Design the large gear of a spur pair on one side of a prosthetic hand. It slows the drive 5.9 times just before the thumb's last gear.
- Mating pinion: 10 teeth, module 0.5, 25° pressure angle, profile shift +0.15, axis 17.25 mm away.
- Shaft: a square of 3.74 mm, its corners turned to 4.96 mm diameter, reaching 3.5 mm out from the mounting face.
- Room: 3.8 mm between the mounting face and the cover, and a radius of 15.5 mm. The pinion's teeth reach from 0.3 to 3.5 mm above the mounting face.
- Nothing else on the shaft holds the gear lengthways.
- Torque on this shaft: 2.1 N m at full grip, 3.3 N m when the overload clutch slips.
- Life: half a million full grips, in grease.
- The hand is worn all day, so grams count. 600 a year.

A ratio of 5.9 to a 10-tooth pinion means 59 teeth. A profile shift of -0.15 balances the pinion's and keeps the centre distance at 17.25 mm. The tip circle is 30.35 mm, which leaves 0.3 mm to the cover.

The teeth are 2.8 mm wide and see 3.3 N m / 14.75 mm = 224 N as the clutch slips. For wear I take 16MnCr5, hobbed on its own square so that teeth and shaft agree, then case-hardened.

A 9 mm hub stands 0.35 mm proud on both sides. It floats between mounting face and cover with 0.3 mm of play, so no clip is needed and the teeth rub on nothing. The hub also lengthens the grip on the square to 3.35 mm. The turned corners leave flats 3.26 mm wide: 3 × 3300 / (3.26² × 3.35) = 278 MPa on the flats, which case-hardened steel bears.

Six 5.5 mm holes take out 3 g and leave 2.7 mm of rim under the teeth.

The part in build123d (millimetres):

```python
"""Wheel. z = 0 is the teeth's near face, 0.5 mm above the mounting face with the wheel midway in its play; z points to the cover."""

import math
from build123d import *

def polar(radius, angle, centre=(0, 0)):
    return centre[0] + radius * math.cos(math.radians(angle)), centre[1] + radius * math.sin(math.radians(angle))


def heading(a, b):
    return math.degrees(math.atan2(b[1] - a[1], b[0] - a[0]))


LEAD = 0.3  # lead-in chamfers
PRESSURE_ANGLE, BACKLASH = 25, 0.04
WHEEL = (0.5, 59, -0.15)
WHEEL_SQUARE = 3.8
SQUARE_R = 0.3
WHEEL_W = 2.8
WHEEL_HUB_D = 9
WHEEL_HUB_H = 0.35
WHEEL_HOLE_D, WHEEL_HOLES = 5.5, [polar(8.6, a) for a in range(0, 360, 60)]


def closed(arcs):
    """A face bounded by arcs (start, middle, end), with straight lines between them."""
    edges = []
    for (start, middle, end), following in zip(arcs, arcs[1:] + arcs[:1]):
        if math.dist(start, end) > 1e-6:
            edges.append(Edge.make_three_point_arc(start, middle, end))
        if math.dist(end, following[0]) > 1e-6:
            edges.append(Edge.make_line(end, following[0]))
    return Face(Wire(edges))


def cornered(corners):
    """A polygon through (x, y) or (x, y, corner radius)."""
    arcs = []
    for before, (x, y, *radius), after in zip(corners[-1:] + corners, corners, corners[1:] + corners[:1]):
        radius, coming = sum(radius), heading(before, (x, y))
        turn = (heading((x, y), after) - coming + 180) % 360 - 180
        side = math.copysign(90, turn)
        centre = polar(radius, coming + side, polar(-radius * abs(math.tan(math.radians(turn / 2))), coming, (x, y)))
        arcs.append([polar(radius, coming - side + turn * part, centre) for part in (0, 0.5, 1)])
    return closed(arcs)


def flank(gear, inner=False):
    """(radius, half the tooth's angle) from root to tip; inner: of the gap in a ring gear."""
    module, count, shift = gear
    pressure = math.radians(PRESSURE_ANGLE)
    pitch_r = module * count / 2
    base_r = pitch_r * math.cos(pressure)
    root_r, tip_r = pitch_r + module * (shift - (1 if inner else 1.25)), pitch_r + module * (shift + (1.25 if inner else 1))
    thickness = module * (math.pi / 2 + 2 * shift * math.tan(pressure)) + (BACKLASH if inner else -BACKLASH)
    involute = lambda angle: math.tan(angle) - angle
    radii = [root_r + (tip_r - root_r) * k / 5 for k in range(6)]
    return [(r, math.degrees(thickness / 2 / pitch_r + involute(pressure) - involute(math.acos(min(base_r / r, 1))))) for r in radii]


def teeth(gear, inner=False):
    """An involute gear's outline with a tooth on +x; inner: the hole of a ring gear, with a gap on +x."""
    points, step, edges = flank(gear, inner), 360 / gear[1], []
    (root_r, root_half), (tip_r, tip_half) = points[0], points[-1]
    for middle in (k * step for k in range(gear[1])):
        edges += [Edge.make_spline([Vector(polar(r, middle - half)) for r, half in points]),
                  Edge.make_three_point_arc(*[polar(tip_r, middle + side * tip_half) for side in (-1, 0, 1)]),
                  Edge.make_spline([Vector(polar(r, middle + half)) for r, half in points[::-1]]),
                  Edge.make_three_point_arc(*[polar(root_r, middle + a) for a in (root_half, step / 2, step - root_half)])]
    return Face(Wire(edges))


def stepped(start, *steps, lead=LEAD):
    """The profile (radius, z) of a shaft from start, through steps (diameter, end), chamfered at both ends."""
    points = [(0, start)]
    for diameter, end in steps:
        points += [(diameter / 2, points[-1][1]), (diameter / 2, end)]
    (first, _), (last, end) = points[1], points[-1]
    return [points[0], (first - lead, start), (first, start + lead), *points[2:-1], (last, end - lead), (last - lead, end), (0, end)]


def section(profile):
    """A turned piece's half section, to be revolved about z."""
    return Plane.XZ * cornered(profile)


WHEEL_HUB = stepped(-WHEEL_HUB_H, (WHEEL_HUB_D, WHEEL_W + WHEEL_HUB_H), lead=0.1)

with BuildPart() as wheel:
    extrude(teeth(WHEEL), WHEEL_W, dir=(0, 0, 1))
    revolve(section(WHEEL_HUB), Axis.Z)
    with BuildSketch():
        RectangleRounded(WHEEL_SQUARE, WHEEL_SQUARE, SQUARE_R)
        with Locations(*WHEEL_HOLES):
            Circle(WHEEL_HOLE_D / 2)
    extrude(amount=2 * WHEEL_W, both=True, mode=Mode.SUBTRACT)

result = wheel.part
```
